The gear that turns a robot's track sprocket shaft. It must be fixed to the shaft for good.

- Shaft: 3 mm steel, knurled where the gear sits. A 4.4 mm collar faces the gear; take its face as datum, with depths away from it.
- The housing's bearing boss stands at depth 4.5.
- Driving gear: 22 teeth, module 0.6, 20° pressure angle, no shift, 10.65 mm between centres, from depth 0.2 to 4.4. This gear must turn at 22/13 of its speed.
- Housing: 4.85 mm from the axis at the collar's face, narrowing to 4.79 at depth 4.4, open toward the driving gear.
- Torque: 27 mN m in normal running, 128 mN m with the motor stalled, in both directions.
- Greased, indoors. 60,000 a year.

Thirteen teeth give the ratio, and the 10.65 mm centre sets a profile shift of 0.25. That helps a tooth count which would otherwise be undercut. Shortened tips end at 4.56 mm radius, 0.23 inside the housing where it is narrowest.

The gear is 4.4 mm wide, so it covers the driver's full width and keeps 0.1 mm from the bearing boss when it is pressed against the collar.

Acetal is moulded to shape and runs well against another plastic gear. The 2.96 mm bore is a 0.04 press over the shaft's nominal size, and the knurl bites into it. At stall that joint carries 128 / 1.5 = 85 N round the shaft; its hold has to be proved by test. The wall from bore to tooth root is 1.8 mm, thick enough to back the press. The bore's lead-in is on the collar side, where the shaft enters.

The model, in build123d:

```python
"""Output gear. Its face at z = 4.4 lies against the shaft's collar; z = 0 is at depth 4.4."""

import functools
from math import acos, cos, pi, radians, sin, tan
from build123d import *

LEAST_DRAFT = 0.6
LEAD_IN = 0.3
KNURLED_PRESS = 0.04
OUTPUT_GEAR = (13, 0.6, 0.25)
PRESSURE_ANGLE, BACKLASH, DEDENDUM, SHORT_ADDENDUM, ROOT_R = 20, 0.1, 1.25, 0.85, 0.28
OUTPUT_W = 4.4
SHAFT_D = 3


def polar(r, angle, centre=(0, 0)):
    return centre[0] + r * cos(angle), centre[1] + r * sin(angle)


def raised(sketch, z0, z1, draft=0.0, mode=Mode.ADD):
    """Extrudes a sketch of the XY plane from z0 to z1, narrowing by the draft."""
    extrude(Pos(0, 0, z0) * sketch, amount=abs(z1 - z0), dir=(0, 0, 1 if z1 > z0 else -1), taper=draft, mode=mode)


def bore(d, length, draft=LEAST_DRAFT):
    """A bore, d across at its far end, with a lead-in at its mouth, on the current locations."""
    mouth = d / 2 + length * tan(radians(draft))
    add(turned([(0, 0), (mouth + LEAD_IN * 0.7, 0), (mouth, LEAD_IN), (d / 2, length), (0, length)]), mode=Mode.SUBTRACT)


def turned(profile):
    """The solid of revolution of points (r, z)."""
    return Solid.revolve(Face(Wire.make_polygon([(r, 0, z) for r, z in profile])), 360, Axis.Z)


def down(points, z):
    return Locations(*[Location((x, y, z), (180, 0, 0)) for x, y in points])


def gear_outline(gear):
    """Involute spur teeth with round roots, the first on +x; those with profile shift have a shortened tip."""
    teeth, module, shift = gear
    alpha, pitch = radians(PRESSURE_ANGLE), module * teeth / 2
    base, tip, root = pitch * cos(alpha), pitch + module * (SHORT_ADDENDUM + shift if shift else 1), pitch - module * (DEDENDUM - shift)
    involute = lambda r: tan(acos(base / r)) - acos(base / r)
    half = lambda r: (module * (pi / 2 + 2 * shift * tan(alpha)) - BACKLASH / 2) / (2 * pitch) + involute(pitch) - involute(r)
    start = max(base, root + ROOT_R)
    radii = (start, (start + tip) / 2, tip)
    with BuildSketch() as sketch:
        with BuildLine():
            for k in range(teeth):
                middle, step = 2 * pi * k / teeth, 2 * pi / teeth
                for s in (-1, 1):
                    ThreePointArc(*[polar(r, middle + s * half(r)) for r in radii])
                ThreePointArc(*[polar(tip, middle + s * half(tip)) for s in (-1, 0, 1)])
                ThreePointArc(polar(start, middle + half(start)), polar(root, middle + step / 2), polar(start, middle + step - half(start)))
        make_face()
    return sketch.sketch


@functools.cache
def make_output_gear():
    with BuildPart() as gear:
        raised(gear_outline(OUTPUT_GEAR), 0, OUTPUT_W)
        with down([(0, 0)], OUTPUT_W):
            bore(SHAFT_D - KNURLED_PRESS, OUTPUT_W, 0)
    return gear.part


result = make_output_gear()
```
